One stick does two jobs here: its front part lies in a folding chair's seat, and its rear part is a leg.

- Origin: the 6 mm seat hinge rod.
- 230 mm forward: the 6 mm front rod, which carries the front of the seat and must be held by this leg rather than by the slats beside it. It presses on the leg with up to 600 N.
- 430 mm rearward: the foot.
- 57 to 97 mm rearward: a 25 mm wide strut stands on the upper face and holds the chair open. It may drift sideways, so the flat there should be as wide as possible.
- Room: 29.5 mm between links at the hinge; 28 mm a stick at the front rod, narrowing upward.
- Overload at the foot: 340 N across the depth and 130 N sideways.
- The leg tilts slightly on both rods in folding.
- Weather, sand and salt; 400 a year.

Under the foot load the leg bends most in depth at the strut's contact: the foot lies 430 − 77 = 353 mm beyond its middle. A 25 × 38 mm acacia stick sees 340 × 353 / 6,020 = 20 MPa in depth and 130 × 353 / 3,960 = 12 MPa sideways there, about a third of what sound wood bears. The strut does not hold the leg sideways, so that bending grows up to the hinge hole, where the section is 3,020 mm³: 130 × 430 / 3,020 = 19 MPa. The front rod's 600 N gives 600 × 230 / 5,940 = 23 MPa in depth at the same hole. Together they make 42 MPa, less than half of what sound wood bears.

A thickness of 25 mm is close to the most that the front row allows, and it gives the strut the widest landing. The long edges are rounded by only 2 mm, which keeps 21 mm flat.

Both holes are 9 mm. That is slack enough for a 6 mm curved rod and a little tilt, yet close enough for the leg to take the front rod's load before looser neighbours do. The front hole is 20 mm from the end.

The leg is 680 mm long with square ends: sawn, drilled and oiled, with no joint between its seat part and its leg part.

The part in FreeCAD (millimetres):

```python
"""Rear leg."""

import FreeCAD as App
import Part
from FreeCAD import Vector

DEPTH = 38
THICK = 25
EASE = 2                    # radius of the long edges
END = 20                    # hole to a square end
SEAT_SPAN = 230
REAR_LEG_TAIL = 430
HOLE = 9                    # a slack fit, in which a stick can sit askew on its curved rod
span = SEAT_SPAN
tail = REAR_LEG_TAIL
hinge_hole = HOLE
far_hole = HOLE

leg = Part.makeBox(tail + span + END, THICK, DEPTH, Vector(-tail, -THICK / 2, -DEPTH / 2))
long_edges = [e for e in leg.Edges if abs(e.tangentAt(e.FirstParameter).x) > 0.99]
leg = leg.makeFillet(EASE, long_edges)

holes = [
    Part.makeCylinder(d / 2, THICK + 2, Vector(x, -THICK / 2 - 1, 0), Vector(0, 1, 0))
    for x, d in ((0, hinge_hole), (span, far_hole))
]

result = leg.cut(holes)
Part.show(result)
```
